Cover film on its way to a carrier tape passes round two horizontal bars square to the tape, and this guide keeps the film's rear edge 2.6 mm inside the tape's rear edge, just past the index holes, against a film pull of 2 to 4 N. The lower bar, 11.97 mm in diameter, is fixed with its axis 11 mm above the rail's top; the upper one, 9.96 mm, lies 20 mm directly above it and is moved endways by up to 2 mm each way by a micrometer, and the guide must be settable along the upper bar, travel with it and stay upright. We need 120 a year for clean indoor use; the guide must clear the rail's top, a rod whose near side is 17 mm downstream of the bars' axes, and a post 24.5 mm behind the film's edge.

The guide has to follow one bar and be kept from turning by the other, so it is a single block with two bores. It is milled from 6061 bar and anodised; a film pull of a few newtons asks for no more strength.

The upper bore is 10 mm, 0.04 mm over its bar, and an M3 screw from the side clamps it there. The lower bore is 12.1 mm. Its 0.13 mm of play lets the guide slide when the micrometer moves the upper bar, and takes up small errors in the bars' spacing.

The face is 21 mm wide and 37.5 mm high. It stands at least 2.4 mm beyond both bars all round, so the film's edge meets a wall wherever it wraps them, and its foot clears the rail by 2.5 mm. A thickness of 8 mm leaves 2.5 mm of metal on each side of the screw's thread. The four edges that run along the bars are chamfered by 1.5 mm.

The part in FreeCAD (millimetres):

```python
"""Rear film guide.

x runs downstream from the bars' axes, z up from the rail's top, and y forward from the rear rail's inner face, which lies 0.45 in front of the film's edge.
"""

import FreeCAD as App
import Part
from FreeCAD import Vector

PX = Vector(1, 0, 0)
PY = Vector(0, 1, 0)
LEAD_IN = 0.4

TAPE_PLAY = 0.4
REAR_LEDGE = 3.25  # width of the rear rail's ledge, on which the tape's rear edge runs
TAPE_EDGE = -REAR_LEDGE + TAPE_PLAY / 2
FILM_EDGE = TAPE_EDGE + 2.6  # cover film of every width begins just past the index holes
FILM_HALF = 10.5
LOW_BAR_Z, LOW_BAR_D, TOP_BAR_Z, TOP_BAR_D = 11, 12, 31, 10
FILM_GUIDE_Y = (FILM_EDGE - 8, FILM_EDGE)
FILM_GUIDE_BORE = LOW_BAR_D + 0.1
FILM_GUIDE_SCREW_D = 3
FILM_GUIDE_SCREW_SEAT = Vector(TOP_BAR_D / 2 + 6, sum(FILM_GUIDE_Y) / 2, TOP_BAR_Z)


def fit_bore(d, span, x, z):
    """A reamed or bored hole along y, with a lead-in at the first end of span."""
    mouth = Vector(x, span[0], z)
    hole = Part.makeCylinder(d / 2, span[1] - span[0], mouth, PY)
    lead_in = Part.makeCone(d / 2 + LEAD_IN, d / 2, LEAD_IN, mouth, PY)
    return hole.fuse(lead_in)


def tapped(d, through, seat):
    """A tapped hole along x, through to that depth under the seat."""
    return Part.makeCylinder(d / 2, through, seat - PX * through, PX)


part = Part.makeBox(2 * FILM_HALF, FILM_GUIDE_Y[1] - FILM_GUIDE_Y[0], 40 - 2.5,
                    Vector(-FILM_HALF, FILM_GUIDE_Y[0], 2.5))
part = part.makeChamfer(1.5, [e for e in part.Edges if e.BoundBox.YLength > 1
                              and e.BoundBox.XLength < 0.1 and e.BoundBox.ZLength < 0.1])
part = part.cut(fit_bore(FILM_GUIDE_BORE, FILM_GUIDE_Y, 0, LOW_BAR_Z))
part = part.cut(fit_bore(TOP_BAR_D, FILM_GUIDE_Y, 0, TOP_BAR_Z))
part = part.cut(tapped(FILM_GUIDE_SCREW_D, 8, FILM_GUIDE_SCREW_SEAT))

result = part.removeSplitter()
Part.show(result)
```
